A counterweight inside a column balances a carriage in front of it through two 8 mm wire ropes, and each rope needs a wheel at the top. The two vertical strands are 210 mm apart. Each strand pulls with up to 0.5 kN and runs at 650 mm/s. The wheel turns on a 6205 bearing, 25 x 52 x 15 mm, centred in the rope's plane. A fixed upright stands 20 mm to one side of that plane. The bearing must not creep or work its way out. The yearly need is 120.

The strands fix the pitch diameter at 210 mm, which is 26 rope diameters. I turn the wheel from C45 bar, since groove and bearing seat must run true to each other.

The groove has a 4.3 mm seat radius for the 8 mm rope and flanks that open 45° in all. With a rim of 222 mm it is 10 mm deep, so the rope lies wholly inside. That is still too shallow: DIN 15061 asks for at least 1.41 rope diameters, 11.3 mm, so that a slack rope does not climb out. The rim must grow to 225 mm, which makes the groove 11.5 mm deep, and the pin that keeps the rope in from above must move out by the same 1.5 mm.

The wheel is 24 mm wide. The outer ring turns against the load, so its seat is 51.98 mm, a light press fit that stops creep. A lip with a 46 mm bore holds the ring on one side. On the upright's side a recess 4.5 mm deep has three M4 threads on a 66 mm circle for a retaining plate, which stays below the rim. The recess runs out to 186 mm and also saves mass.

The part in CadQuery (millimetres):

```python
"""Sheave. The bearing goes in from z = 0, the face toward the upright; the rope's plane is z = 12."""

import math
import cadquery as cq

PITCH = {3: 0.5, 4: 0.7, 5: 0.8, 6: 1, 8: 1.25, 10: 1.5, 12: 1.75, 16: 2, 20: 2.5}
LEAD = 0.8


def circle_of(diameter, count, first=0.0, centre=(0, 0)):
    turns = [math.radians(first + 360 * k / count) for k in range(count)]
    return [(centre[0] + diameter / 2 * math.cos(a), centre[1] + diameter / 2 * math.sin(a)) for a in turns]


TUBE_X = -50
SMALL_BEARING = (25, 52, 15)  # 6205-2RS C3
TURNING_SEAT = SMALL_BEARING[1] - 0.02
ROPE_X = 160
ROPE_D = 8
SHEAVE_R = (ROPE_X - TUBE_X) / 2
SHEAVE_W = 24
ROPE_SEAT_R, GROOVE_FLARE, SHEAVE_RIM, SHEAVE_RECESS = 4.3, 22.5, SHEAVE_R + 6, SHEAVE_R - 12  # radius of the groove's seat, half its opening angle, radii of rim and recess


def turned(*points):
    """A solid of revolution about z, from the radius and height of each corner."""
    return cq.Workplane("XZ").polyline(points).close().revolve(360, (0, 0), (0, 1))


def tapped(d, depth):
    """A blind thread going up from z = 0, with its core hole two pitches deeper."""
    core, floor = (d - PITCH[d]) / 2, depth + 2 * PITCH[d]
    return turned((0, 0), (d / 2, 0), (d / 2, depth), (core, depth), (core, floor), (0, floor + 0.6 * core))


SHEAVE_GAP = (SHEAVE_W - SMALL_BEARING[2]) / 2
RETAINER_SCREWS = circle_of(66, 3, 30)

seat, rim, lip, recess = TURNING_SEAT / 2, SHEAVE_RIM, SHEAVE_W - SHEAVE_GAP, SHEAVE_RECESS
flare, middle = math.radians(GROOVE_FLARE), SHEAVE_W / 2
groove_centre = SHEAVE_R - ROPE_D / 2 + ROPE_SEAT_R
apex = groove_centre - ROPE_SEAT_R / math.sin(flare)

body = turned(
    (recess, 0), (rim - 1, 0), (rim, 1), (rim, SHEAVE_W - 1), (rim - 1, SHEAVE_W),
    (23, SHEAVE_W), (23, lip), (seat, lip), (seat, SHEAVE_GAP + LEAD), (seat + LEAD, SHEAVE_GAP), (recess, SHEAVE_GAP),
)

# The groove's flanks run tangent into the rope's seat
half_opening = (rim + 1 - apex) * math.tan(flare)
tangent_r, tangent_z = groove_centre - ROPE_SEAT_R * math.sin(flare), ROPE_SEAT_R * math.cos(flare)
groove = (
    cq.Workplane("XZ")
    .moveTo(rim + 1, middle - half_opening)
    .lineTo(tangent_r, middle - tangent_z)
    .threePointArc((groove_centre - ROPE_SEAT_R, middle), (tangent_r, middle + tangent_z))
    .lineTo(rim + 1, middle + half_opening)
    .close()
    .revolve(360, (0, 0), (0, 1))
)

thread = tapped(4, 13).val()
threads = (
    cq.Workplane("XY", origin=(0, 0, SHEAVE_GAP))
    .pushPoints(RETAINER_SCREWS)
    .eachpoint(lambda loc: thread.moved(loc), True)
)

result = body.cut(groove).cut(threads)
```
